The stroke of a gear shaper is set by turning a screw in the crank head, which shifts a slide with the crank pin. This part passes the screw's motion to the slide.

Datum: the screw's axis, and the crank's centre along it. Positions are for zero throw.
- Screw: steel, M14 x 2, threaded from -46 forward.
- Slide: 18 thick, its sole 8 above the screw's axis. It may be pocketed between -47 and -25, and up to 20 mm either side of the axis. Nothing may stand above its outer face.
- The head below may be recessed to 16 under the axis.
- The part is put in from the slide's outer face, after the slide.
- Travel 45 mm. It must also stop the slide at both ends.
- Load: 10 N m on the screw, about 3.6 kN. The slide is clamped separately for cutting.
- Hand oiled; 20 a year.

A steel screw turned by hand with little oil wants a nut that won't seize on it, so I choose aluminium bronze, CuAl10. It is milled from flat bar and tapped.

The nut is a block 21 along the screw, 30 across and 38 high, made 0.03 under these sizes to slip into its pocket. The 21 mm gives 1.5 diameters of thread; at zero throw the screw's thread starts 1 mm inside the nut, which leaves 20 mm, or 1.4 diameters.

It passes through the slide's whole 18 mm, flush with the outer face, because the screw pushes 17 mm below the middle of that seat and tries to tilt the nut. On the flat of the pocket's wall, 3.6 kN / (21 x 18) is about 10 MPa before the tilt is counted. The tilt, 3.6 kN x 17 mm = 61 N m, adds 61 000 / (21 x 18² / 6) = 54 MPa at the seat's edges. The peak is then about 64 MPa, at the sole, still far under the bronze's yield of some 200 MPa. Once the screw is through it, the nut can't come out.

Below, it reaches 12 under the axis, which leaves 5 mm of bronze under the thread. Its end faces meet the head's recess and stop the slide. The upright corners are rounded by 4.5, so an end mill can cut the matching pocket.

CAD program (CadQuery, mm):

```python
"""Stroke nut, placed as at zero throw.

X runs forward along the screw from the crank's centre, and Z toward the slide's outer face.
The screw's axis is at Z = 329; the sizes named Y lie along Z.
"""

import cadquery as cq

PRESS = 0.03
HEAD_Y = (311, 355)
STROKE_Y = 329
STROKE_THREAD = 14
STROKE_NUT, STROKE_NUT_R = ((-47, -26), (-15, 15), (317, HEAD_Y[1])), 4.5


def mid(span):
    return sum(span) / 2


def size(span):
    return abs(span[1] - span[0])


nut = (
    cq.Workplane("XY", origin=tuple(mid(span) for span in STROKE_NUT))
    .box(*(size(span) - PRESS for span in STROKE_NUT))
    .edges("|Z")
    .fillet(STROKE_NUT_R)
)
thread = (
    cq.Workplane("YZ", origin=(STROKE_NUT[0][0], 0, STROKE_Y))
    .circle(STROKE_THREAD / 2)
    .extrude(size(STROKE_NUT[0]))
)
nut = nut.cut(thread)

result = nut
```
